Design the small piece that pins two level plates together at the shoulder of a wooden toy and props up the back above them. A toy has two, so 40,000 a year.

Heights are from the ground and y runs backward from the front legs' axis. The lower plate lies from 103 to 106 and the upper one from 106 to 109. Both have a slot 5.9 mm long and 2.9 mm wide, lengthwise to the animal and centred at y = 5. The upper plate ends at y = 11. A lengthwise back piece, 3 mm thick and in line with the slot, rests on this part at 115.5, from y = −1 to 11. Behind y = 11.3 it comes further down. It can bring 15 N when a child leans on the toy. The buyer pushes the part in from above by hand, without glue.

It is pushed in from above and loaded from above, so it is a T: a head that bears on the upper plate and a tab through both slots. It is routed from plywood sanded to 3 mm. That is 0.1 mm thicker than the slots, so it holds without glue; a sheet as bought can vary by more than that.

The tab is 6 mm wide and 6 mm long. It ends flush under the lower plate and ties the two together against sliding. Its tip is rounded by 0.6 mm to find the slots.

The head is 6.5 mm high, to bring its top to 115.5. It runs to y = 11, 0.3 mm clear of the back piece's lower part, and gives the load about 12 mm to rest on: 15 N over 12 × 3 mm is 0.4 MPa. Underneath, the tab and its reliefs leave the head only 4.2 mm to stand on: 15 N over 4.2 × 3 mm is 1.2 MPa, still below the 2 MPa or so at which the face of even a soft wood starts to crush. The corners between head and tab are relieved so that the head sits down flat.

The part in build123d (millimetres):

```python
"""Shoulder key, drawn flat: x is the brief's y, y is the height from the ground, and the thickness lies half to each side of z = 0."""

from build123d import *

PLY = 3
RELIEF_R = 0.8  # a 1.5 cutter clears each square inside corner
DOWN = -90
SHOULDER_DECK_Z = 104.5
SHOULDER_PLATE_Z = SHOULDER_DECK_Z + PLY
SHOULDER_KEY_Y, SHOULDER_KEY, SHOULDER_KEY_TOP = 5, 6, 115.5  # the back piece bears on the head at this height


def outline(*runs):
    """A face through points: a list of points is a smooth curve, and all else is joined by straight lines."""
    runs = [run if isinstance(run, list) else [run] for run in runs]
    edges = []
    for run, following in zip(runs, runs[1:] + runs[:1]):
        if len(run) > 2:
            edges.append(Edge.make_spline([Vector(p) for p in run]))
        elif len(run) == 2:
            edges.append(Edge.make_line(*run))
        if run[-1] != following[0]:
            edges.append(Edge.make_line(run[-1], following[0]))
    face = Face(Wire(edges))
    return face if face.normal_at().Z > 0 else -face


def add_tabs(roots, width, way, length=PLY):
    """Tabs that stand out from an edge, with their tips rounded as a lead-in."""
    with Locations(*[Location(root, way) for root in roots]):
        RectangleRounded(2 * length, width, 0.6)


def relieve_corners(sketch):
    """Clears out each square inside corner, so that the piece that meets it can seat."""
    face, centres = sketch.faces()[0], []
    lines = face.edges().filter_by(GeomType.LINE)
    for corner in map(Vector, face.vertices()):
        ways = [(line @ 0.5 - corner).normalized() for line in lines if min((line @ end - corner).length for end in (0, 1)) < 1e-5]
        if len(ways) == 2 and abs(ways[0].dot(ways[1])) < 0.3 and not face.is_inside(corner + (ways[0] + ways[1]) * 0.1):
            centres.append(corner + (ways[0] + ways[1]).normalized() * (RELIEF_R - 0.03))
    if centres:
        with Locations(*centres):
            Circle(RELIEF_R, mode=Mode.SUBTRACT)


seat = SHOULDER_PLATE_Z + PLY / 2
with BuildPart() as key:
    with BuildSketch() as plate:
        add(outline((-1.5, seat), (11, seat), (11, SHOULDER_KEY_TOP), (-1, SHOULDER_KEY_TOP)))
        add_tabs([(SHOULDER_KEY_Y, seat)], SHOULDER_KEY, DOWN, 2 * PLY)
        relieve_corners(plate)
    extrude(amount=PLY / 2, both=True)

result = key.part
```
